- Moves the carriage of a ball slide along a fine, hand-turned screw, with no lost motion on reversing. We need 1,000 a year, two per unit.
- Datum: the underside of the carriage's roof, and the axis of a seat reamed 6 mm, 4 mm deep, up into it.
- Screw: stainless, 3/16-100 UNS, crossing the seat's axis 4.5 mm below the roof. It may lie 0.2 mm high or low and slightly askew in plan, and must not strain the slide.
- Pocket round the nut: 9 mm wide, floor 8.5 mm below the roof.
- Near stop: the screw's 7 mm collar, 3.25 mm from the seat's axis.
- Far stop, 12.7 mm on: the pocket's round end, 4.25 mm beyond the axis. The screw then reaches 3 mm past the axis.
- Loads: a spring pulls the carriage toward the collar with 4 to 13 N. Winding hard against the far stop gives an estimated 1.7 kN.
- Greased, room air.

A nut fixed rigidly to the carriage would push the slide sideways whenever the screw lay askew, so this one floats. Its 5.98 mm shank has 0.02 mm of play in the seat and can swivel. The body is 8.1 mm high in 8.5 mm of room, so it can rise or sink 0.2 mm.

The spring always pulls the same way. It holds the shank on one side of its seat and the thread on one flank, so the nut needs no slit to take up play.

Brass C360 runs well on a greased stainless screw. The nut is turned from bar, then the flat and the thread are cut in one set-up, which keeps them square. The flat gives the collar a face 5.5 mm wide to stop on, where the bare round would give a line.

The body is 8.5 mm across and clears the pocket by 0.25 mm each side. At the far stop about 6 mm of thread is engaged: 1,700 / (π × 4.76 × 6 / 2) = 38 MPa in shear.

CAD program (build123d, mm):

```python
"""Drive nut. Its greased shank floats in the carriage's roof, and the bias spring keeps it on one side of the seat. Its flat faces the collar. Origin on the shoulder, on the shank's axis: 0.2 below the roof's underside when the nut is in the middle of its float"""

from build123d import *

UP = (Align.CENTER, Align.CENTER, Align.MIN)
DOWN = (Align.CENTER, Align.CENTER, Align.MAX)
LEAD_D = 4.76
EDGE = 0.2  # broken edges
RAIL_H = 8
ROOF_H = 8.5
SCREW_H = RAIL_H / 2
NUT_D, NUT_SHANK_D, NUT_SHANK_L, NUT_FLAT = 8.5, 6, 3.6, 1
NUT_PLAY, NUT_FLOAT = 0.02, 0.2  # the nut swivels in its seat and rises or sinks that far, and so follows its screw
NUT_H, NUT_DROP = ROOF_H - 2 * NUT_FLOAT, ROOF_H - NUT_FLOAT - SCREW_H  # its foot and its thread, below its shoulder

with BuildPart() as nut:
    Cylinder(NUT_D / 2, NUT_H, align=DOWN)
    Cylinder((NUT_SHANK_D - NUT_PLAY) / 2, NUT_SHANK_L, align=UP)
    chamfer(nut.edges().sort_by(Axis.Z)[-1], EDGE)
    with Locations((0, 0, -NUT_DROP)):
        Cylinder(LEAD_D / 2, NUT_D, rotation=(0, 90, 0), mode=Mode.SUBTRACT)
    with Locations((-NUT_D / 2, 0)):
        Box(2 * NUT_FLAT, NUT_D, NUT_H, align=DOWN, mode=Mode.SUBTRACT)

result = nut.part
```
